We need 1,200 end covers a year for a robot joint, used indoors. The cover protects the drive board, cools it and steadies a cable tube. Measure rearward from the carrier's rim face, 98 mm across; angles run clockwise from the top, seen from the front.

- Carrier: 93.9 mm spigot, 2.5 high, with M3 threads in its face on 88, at 52.5°, 142.5°, 232.5° and 330°. The 90 mm boards are cut away round them to radius 7, centred on 92.
- Tube: 17 mm, ends at +21.5, turns at 20 rpm in a 26 × 5 bearing. A hub on it ends at +12.2.
- Six transistors, a few watts: a row 35 × 6, centred 21 mm out at 90°, tops at +12.3. Their 2.5 mm soft pad wants 0.6 squeeze; heights scatter by 0.3.
- Sockets at 0°, 180° and 270°, outside radius 32: 18, 30 and 23 wide, up to +21.8. Other plugs, with their sockets, reach +16.5: one beyond 30 mm out at 90°, two side by side beyond 26 mm out at 24°.

The joint may end at +36.

Heat and the tube's bearing decide the inside. The pad's floor goes at 12.3 + 2.5 − 0.6 = +14.2, so a scatter of 0.3 still leaves 0.3 to 0.9 mm of squeeze. The floor is sunk 0.7 mm into a pedestal, whose edge keeps the pad in place.

The pedestal runs into the bearing's 31 mm boss as one island. This gives the heat a broad path to the end wall and stiffens the boss. The bearing sits from +13.5, clear of the hub at +12.2.

I turn the cover from 6061 bar and mill the hollow round the island and four screw lobes, then anodise it. The side wall is 2.25 mm and the end 2 mm. The lobes stand in the boards' cut-aways and reach the spigot's face. With one screw at 330°, the cover fits one way only.

Windows 22, 35 and 30 mm wide, open to the rim, clear the sockets. The whole ends at +22.

The model, in CadQuery:

```python
"""Rear cover. Stations (_Z) count from the joint's front face, 104 mm ahead of the carrier's rim face; the finished solid has that rim face at z = 0, with z rearward and 0 degrees along +X."""

import math
import cadquery as cq

BODY_D = 98
COVER_Z = 104
LENGTH = 126
EDGE, LEAD_IN = 0.4, 0.5
SINK_D = 6
CLEAR = {2: 2.4, 2.5: 2.9, 3: 3.4, 4: 4.5}
SLIP = 0.02
TUBE_D = 17
TUBE_BEARING = (TUBE_D, 26, 5)
DECK_Z = 106.5
COVER_BORE = 94
SENSOR_BOARD_T = 1.2
DRIVE_BOARD_T = 1.6
STANDOFF_L = 6
DRIVE_BOARD_Z = DECK_Z + SENSOR_BOARD_T + STANDOFF_L
BOARD_TOP_Z = DRIVE_BOARD_Z + DRIVE_BOARD_T
FET_Y = 21
FET_T, PAD_T, PAD_SQUEEZE, PAD_SEAT, PAD, PAD_CORNER = 1, 2.5, 0.6, 0.7, (36, 6), 1.6  # the stack under the pad scatters by 0.3
COVER_END_T, COVER_ROOM_D, COVER_BOSS_D, COVER_HOLE_D, LOBE_R, COVER_FILLET = 2, 93.5, 31, 18, 4, 4.5
COVER_SCREW_CIRCLE = 88
COVER_SCREW_ANGLES = (52.5, 142.5, 232.5, 322.5 + 7.5)  # the last one stands out of step
COVER_SINK = 6
PEDESTAL_Z, PEDESTAL_RIM = BOARD_TOP_Z + FET_T + PAD_T - PAD_SQUEEZE - PAD_SEAT, 1.2
WINDOWS, WINDOW_R, WINDOW_Z = {0: 22, 180: 35, 270: 30}, 29.5, 118  # angle and width
VENTS, VENT_R, VENT_W, VENT_ARC = (205, 295), 25, 4, 40


def measured_from(station, rows):
    """Rows of a turned section, (diameter, station, chamfer), moved to the piece's own origin."""
    return [(row[0], round(row[1] - station, 3), *row[2:]) for row in rows]


def corners(rows):
    """The section's corners as (radius, z), with its chamfers cut."""
    plain, out = [cq.Vector(row[0] / 2, row[1], 0) for row in rows], []
    for k, (row, here) in enumerate(zip(rows, plain)):
        near = (plain[k - 1], plain[(k + 1) % len(rows)])
        out += [here + (other - here).normalized() * row[2] for other in near] if len(row) > 2 else [here]
    return [(round(p.x, 4), round(p.y, 4)) for p in out]


def polar(radius, angle):
    return (radius * math.cos(math.radians(angle)), radius * math.sin(math.radians(angle)))


CEILING_Z = LENGTH - COVER_END_T
SCREW_POINTS = [polar(COVER_SCREW_CIRCLE / 2, angle) for angle in COVER_SCREW_ANGLES]
REAR_COVER = measured_from(COVER_Z, [
    (COVER_BORE, COVER_Z, EDGE), (BODY_D, COVER_Z, 0.3), (BODY_D, LENGTH, LEAD_IN), (COVER_HOLE_D, LENGTH, EDGE), (COVER_HOLE_D, PEDESTAL_Z + TUBE_BEARING[2] + 0.8),
    (TUBE_BEARING[1] - 2.5, PEDESTAL_Z + TUBE_BEARING[2] + 0.8), (TUBE_BEARING[1] - 2.5, PEDESTAL_Z + TUBE_BEARING[2]), (TUBE_BEARING[1] + SLIP, PEDESTAL_Z + TUBE_BEARING[2]),
    (TUBE_BEARING[1] + SLIP, PEDESTAL_Z, EDGE), (COVER_SCREW_CIRCLE - 2 * LOBE_R - 1, PEDESTAL_Z), (COVER_SCREW_CIRCLE - 2 * LOBE_R - 1, DECK_Z), (COVER_BORE, DECK_Z)])


def cover_room():
    """The cover's inside, between the four screw lobes."""
    deck = cq.Workplane("XY", origin=(0, 0, DECK_Z - COVER_Z))
    lobes = deck.pushPoints(SCREW_POINTS).circle(LOBE_R).extrude(CEILING_Z - DECK_Z)
    return (
        deck.circle(COVER_ROOM_D / 2).extrude(CEILING_Z - DECK_Z)
        .cut(lobes)
        .edges("|Z").filter(lambda e: abs(e.Center().y) > 1)
        .fillet(COVER_FILLET)
    )


def pad_seat(more=0.1):
    return (
        cq.Workplane("XY", origin=(0, FET_Y, PEDESTAL_Z - COVER_Z))
        .rect(PAD[0] + 2 * more, PAD[1] + 2 * more)
        .extrude(PAD_SEAT)
        .edges("|Z").fillet(PAD_CORNER + more)
    )


def cover_island():
    """The bearing's boss, drawn out to the pedestal that cools the transistors."""
    radius, foot = COVER_BOSS_D / 2, (PAD[0] / 2 + PEDESTAL_RIM, FET_Y + PAD[1] / 2 + PEDESTAL_RIM)
    slant = math.atan2(foot[1], foot[0]) - math.acos(radius / math.hypot(*foot))
    touch = (radius * math.cos(slant), radius * math.sin(slant))
    return (
        cq.Workplane("XY", origin=(0, 0, DECK_Z - COVER_Z))
        .moveTo(*touch)
        .lineTo(foot[0] + 0.6, foot[1])
        .lineTo(-foot[0] - 0.6, foot[1])
        .lineTo(-touch[0], touch[1])
        .threePointArc((0, -radius), touch)
        .close()
        .extrude(CEILING_Z - DECK_Z)
        .edges("|Z").edges(">Y").fillet(PAD_CORNER + PEDESTAL_RIM)
    )


def window(angle, width):
    """A cut-out for a plug."""
    return (
        cq.Workplane("XY")
        .box(BODY_D / 3, width, LENGTH - WINDOW_Z, centered=(False, True, False))
        .edges("|Z").fillet(COVER_FILLET)
        .translate((WINDOW_R, 0, WINDOW_Z - COVER_Z))
        .rotate((0, 0, 0), (0, 0, 1), angle)
    )


def vent(angle):
    """A curved slot with round ends, from the given angle onward."""
    half, inner, outer = VENT_ARC / 2, VENT_R - VENT_W / 2, VENT_R + VENT_W / 2
    x, y = polar(VENT_R, half)
    dx, dy = polar(VENT_W / 2, half + 90)
    return (
        cq.Workplane("XY", origin=(0, 0, WINDOW_Z - COVER_Z))
        .moveTo(*polar(outer, -half))
        .threePointArc((outer, 0), polar(outer, half))
        .threePointArc((x + dx, y + dy), polar(inner, half))
        .threePointArc((inner, 0), polar(inner, -half))
        .threePointArc((x + dx, -y - dy), polar(outer, -half))
        .close()
        .extrude(LENGTH - WINDOW_Z)
        .rotate((0, 0, 0), (0, 0, 1), angle + half)
    )


cover = cq.Workplane("XZ").polyline(corners(REAR_COVER)).close().revolve(360, (0, 0, 0), (0, 1, 0))
for angle, width in WINDOWS.items():
    cover = cover.cut(window(angle, width))
for angle in VENTS:
    cover = cover.cut(vent(angle))
cover = cover.cut(cover_room().cut(cover_island())).cut(pad_seat())

result = (
    cover.copyWorkplane(cq.Workplane("XY", origin=(0, 0, LENGTH - COVER_Z)))
    .pushPoints(SCREW_POINTS)
    .cboreHole(CLEAR[3], SINK_D, COVER_SINK, depth=LENGTH - DECK_Z)
)
```
